- Stiffens the film of a beating wing behind its spar, so that the film carries air load yet can still twist.
- Datum: the spar's axis; positions are (distance out along the spar, distance aft), in millimetres.
- Film: polyester, 0.025 mm thick, from 5 to 131 out; deepest at (71, 60). At 53 out it reaches about 55 aft.
- A folded polyester strip holds the film to the spar from 7 to 129.5 out, and laps the film to 3 aft. The part's load should enter the spar there.
- Space: one face of the film is free.
- Motion: 15 to 18 beats a second; the film twists up to 20° each way.
- Mass: the whole aircraft should weigh 12 g, so tenths of a gram matter.
- Left and right wings take the same part: 40 a year.

Bare film of 0.025 mm cannot hold a shape between the spar and an edge up to 60 mm away. It needs ribs that reach aft, tied to something stiff at the front.

One flat piece does this. A stem, 1.8 mm wide, runs from 8 to 61 mm out. It lies between 1.1 and 2.9 mm aft, all on the strip's 3 mm lap, so the veins bear on the spar and not on the film alone.

Four curved veins, 0.8 mm wide, leave it. Three fan out across the film, the longest reach aft ending at (53, 42). The fourth stays close behind the spar and runs to 112 mm out. All stop short of the trailing edge, which stays free to give.

The sheet is 0.5 mm polyester. One vein is about 400 times as stiff as a 15 mm band of film, yet the whole piece weighs about 0.16 g. Laser cutting needs no tool, and as the piece is flat, it can be turned over for the other wing.

The model, in build123d:

```python
"""Wing veins."""

from build123d import *

VEIN_T = 0.5
VEIN_W, VEIN_STEM_W = 0.8, 1.8
VEIN_STEM = [(9, 2), (60, 2)]  # bonded on the strip, so that the veins bear on the spar
VEINS = [[(39, 2), (50, 19), (53, 42)], [(46, 2), (62, 11), (75, 25)], [(59, 2), (82, 8), (100, 19)], [(58, 1.6), (90, 2.2), (112, 4.5)]]
Z = Vector(0, 0, 1)

with BuildPart() as veins:
    with BuildSketch():
        with Locations((Vector(VEIN_STEM[0]) + Vector(VEIN_STEM[1])) / 2):
            SlotCenterToCenter(VEIN_STEM[1][0] - VEIN_STEM[0][0], VEIN_STEM_W)
        for vein in VEINS:
            with BuildLine(mode=Mode.PRIVATE) as path:
                ThreePointArc(*vein)
            SlotArc(path.edge(), VEIN_W)
    extrude(amount=VEIN_T, dir=Z)

result = veins.part
```
